- Joins a limit switch's roller lever to its shaft. The installer must be able to lock it at any angle, always at the same height, and slide the lever through it to set the reach.
- Datum: tip of the upright shaft; y points along the lever to the roller.
- Shaft: 5.9 across, knurled from 1 to 8.7 below the tip; the tip tapers to 5.1.
- Lever: steel channel, open side down, 16.2 wide outside, 1 thick, flanges 2.2 deep, top face 2.2 above the tip.
- On the lever lies a clamp plate 16 wide. An M4 screw at y 8.2 passes both and reaches 6.6 below the lever.
- Room: switch housing 10 below the tip; the roller's edge comes to y 15.
- Load: 1.2 N m about the shaft.
- Coolant and oil; 200,000 a year.

A channel, two cheeks and a few pockets in one small block suit an aluminium die casting. It is then drilled, reamed, tapped and painted.

- Two cheeks enclose the lever with 0.2 mm on each side, and a land between the flanges carries it. Over the hub's 20 mm length, 1.2 N m becomes a pair of 60 N forces on the cheeks (80 N at the longest reach, where only 15 mm of flange is left between them), so the clamp screw need not carry the torque alone.
- The bore is 6 mm and ends in a cone that sits on the shaft's tip. The height is thus the same at every angle.
- An M4 set screw enters from the side, 3.9 mm below the tip, and its cup point bites into the knurl. A 6 mm screw ends inside the 19 mm wide block.
- The underside clears the housing by 2.3 mm, and the front stops at y 14.4, short of the roller.
- Two cored pockets beside the clamp screw's thread thin the casting.

The model, in build123d:

```python
"""Hub. y counts from the shaft's axis, z from the switch's mounting face, 37.2 below the shaft's tip."""

from math import radians, tan
from build123d import *

UP = (Align.CENTER, Align.CENTER, Align.MIN)
DRAFT = 1
DRILL_POINT = tan(radians(31))
AXIS_Z = 10.2
SHAFT_D = 6
SHAFT_TOP = 27
REAM_STOCK = 0.2
TIP_D = 5.1
HUB_W, HUB_BACK, HUB_FRONT, HUB_Z, HUB_TOP = 19, -5.8, 14.4, 29.5, 40.5
CHIN_Y, CHIN_Z = 6.2, 33.7
CLAMP_Y = 8.2
LEVER_W = 16.2
LEVER_T = 1
LEVER_TOP = 39.4
FLANGE_H = 2.2
SET_D = 4
SET_Z = 33.3
BORE_END = AXIS_Z + SHAFT_TOP - (SHAFT_D - REAM_STOCK - TIP_D) / 2 * DRILL_POINT


def hub_block():
    with BuildPart() as block:
        with BuildSketch(Plane.XY.offset(HUB_TOP)):
            with Locations((0, (HUB_FRONT + HUB_BACK) / 2)):
                RectangleRounded(HUB_W, HUB_FRONT - HUB_BACK, 0.8)
        extrude(amount=HUB_Z - HUB_TOP, taper=DRAFT)
        with BuildSketch(Plane.YZ):
            Polygon((CHIN_Y, HUB_Z), (HUB_FRONT, HUB_Z), (HUB_FRONT, CHIN_Z), align=None)
        extrude(amount=HUB_W, both=True, mode=Mode.SUBTRACT)
    return block.part


def hub_casting():
    seat, groove = LEVER_TOP - LEVER_T, LEVER_TOP - FLANGE_H - 0.1
    cheek, land = LEVER_W / 2 + 0.2, LEVER_W / 2 - LEVER_T - 0.2
    with BuildPart() as hub:
        add(hub_block())
        with BuildSketch(Plane.XZ):  # the lever's channel between two cheeks
            Polygon((0, seat), (land - 0.4, seat), (land, groove), (cheek, groove), (cheek + 0.1, HUB_TOP), (0, HUB_TOP), align=None)
            mirror(about=Plane.YZ)
        extrude(amount=HUB_W, both=True, mode=Mode.SUBTRACT)
        with BuildSketch(Plane.XY.offset(seat)):  # cored pockets
            with Locations((0, CLAMP_Y)), GridLocations(8.8, 0, 2, 1):
                SlotOverall(8, 2, rotation=90)
        extrude(amount=-4, taper=3, mode=Mode.SUBTRACT)
        with Locations((0, 0, HUB_Z)):
            Cone(SHAFT_D / 2 - 0.4, SHAFT_D / 2 - 0.75, seat - HUB_Z, align=UP, mode=Mode.SUBTRACT)
    return hub.part


drilled = (SHAFT_D - REAM_STOCK) / 2
with BuildPart() as hub:
    add(hub_casting())
    with BuildSketch(Plane.XZ):  # the bore ends in a cone that sits on the shaft's tip
        Polygon((0, HUB_Z), (SHAFT_D / 2, HUB_Z), (SHAFT_D / 2, BORE_END - 0.5), (drilled, BORE_END - 0.5), (drilled, BORE_END),
                (0, BORE_END + drilled * DRILL_POINT), align=None)
    revolve(mode=Mode.SUBTRACT)
    with Locations((0, CLAMP_Y, HUB_TOP)):
        Hole(2)
    with Locations(Plane(origin=(0, 0, SET_Z), z_dir=(1, 0, 0))):
        Cylinder(SET_D / 2, HUB_W, align=UP, mode=Mode.SUBTRACT)  # tapped for the set screw

result = hub.part
```
